The rear of a vacuum gripper's housing has to be closed against carton dust and fingers, yet let the blower's motor breathe. The opening lies between two cast walls, each 10 mm thick, whose outer faces are 196 mm apart; the housing is 200 mm high, measured down from the tool flange's face. The walls' rear edges have M4 threads 93 mm to either side of the middle, 40 and 170 mm down. The motor draws its cooling air through a screened tube of 37 mm bore that ends 1 mm inside the opening, on the middle line, 82 mm down. There is no load beyond knocks. It comes off for service. 300 a year.

A flat sheet is enough, because both walls already offer a flat edge with threads in it. So there are no bends: the blank comes off the laser with its holes, ready for paint, and needs no tool of its own.

- **Size:** 196 × 200 mm, flush with the walls' outer faces, with 2 mm corner radii so that it doesn't cut hands.
- **Sheet:** 1.5 mm aluminium 5052, about 150 g. The gripper rides at the end of an arm, where every gram counts against payload.
- **Screws:** four 4.5 mm holes over the M4 threads. They sit 5 mm from the edge, over the middle of the 10 mm walls.
- **Air hole:** 38 mm, in line with the tube and just larger than its bore, so the sheet doesn't throttle the air. The 1 mm gap lets the cover go on without catching the tube.

CAD program (build123d, mm):

```python
"""Back cover."""

from build123d import *

CLEAR = {3: 3.4, 4: 4.5, 5: 5.5, 6: 6.6, 8: 9, 10: 11, 12: 13.5, 16: 17.5}
DOWN = (Align.CENTER, Align.CENTER, Align.MAX)
BOX_Y = 98
BOX_H = 200
SIDE_T = 10
COVER_T = 1.5
BACK_SCREW_Z = (-40, -170)
COOLING = 38
COOLING_Z = -82


def from_above(z, spots=((0, 0),)):
    """Places for holes, or screws, that enter a face at height z from above."""
    return [Location((x, y, z)) for x, y in spots]


def drilled(places, d, depth):
    with Locations(*places):
        Cylinder(d / 2, depth, align=DOWN, mode=Mode.SUBTRACT)


BACK_SCREWS = [(way * (BOX_Y - SIDE_T / 2), z) for way in (-1, 1) for z in BACK_SCREW_Z]

with BuildPart() as cover:
    with BuildSketch():
        with Locations((0, -BOX_H / 2)):
            RectangleRounded(2 * BOX_Y, BOX_H, 2)
    extrude(amount=COVER_T)
    drilled(from_above(COVER_T, BACK_SCREWS), CLEAR[4], COVER_T)
    drilled(from_above(COVER_T, [(0, COOLING_Z)]), COOLING, COVER_T)

result = cover.part
```
